Dust that settles on a webcam's lens shows in every picture. Seal the space between the camera module and the moulded face in front of it.

Datum: the module's front surface, on the lens axis.

- Module: 10.5 mm square, with a 6.8 mm hole in its front. The lens barrel, 5.6 mm across, comes out of this hole and moves along the axis to focus. Inside the hole it has a shoulder 6.8 mm across, 0.2 mm behind the datum. It must stay free.
- Moulded face: a flat ring at 1.1 mm from the datum, from 6.5 to 9.4 mm in diameter, sloping away from the module outside that.
- Posts stand around the module; keep within 14 mm diameter.

The module is fixed to its board first and the face is then closed over it, so the seal has to stay on the module by itself. It must not push the module off its seat. Indoor use, 150,000 a year.

The seal has to take up the tolerance between a bonded module and a moulding without pushing hard, which calls for soft foam. Adhesive on one side holds it to the module until the face is closed.

It is 1.6 mm thick and is squeezed to 1.1 mm, about a third, so it still seals if the gap comes out a few tenths wider. The bore is 7.4 mm, wider than the module's 6.8 mm hole. A bore of 6.4 mm would leave 0.4 mm all round the 5.6 mm barrel, but the foam would reach 0.2 mm in over the edge of the hole, sticky side down. The barrel's shoulder lies only 0.2 mm behind it, and a focus motor moves its lens by a few tenths, so the barrel could run into the foam and stick. At 7.4 mm the foam clears the hole by 0.3 mm all round, and the flat ring of the face still presses on a band of foam 1 mm wide.

The outside is 12.4 mm, inside the 14 mm allowed, which leaves a web 2.5 mm wide. The flat ring of the face presses on its inner part. A plain ring like this is die-cut from sheet in one stroke.

The model, in CadQuery:

```python
"""Dust ring."""

import cadquery as cq

DUST_RING = (12.4, 7.4, 1.6)  # the bore clears the module's hole, where the barrel's shoulder moves


def make_dust_ring():
    return (
        cq.Workplane("XY")
        .circle(DUST_RING[0] / 2)
        .circle(DUST_RING[1] / 2)
        .extrude(DUST_RING[2])
    )


result = make_dust_ring()
```
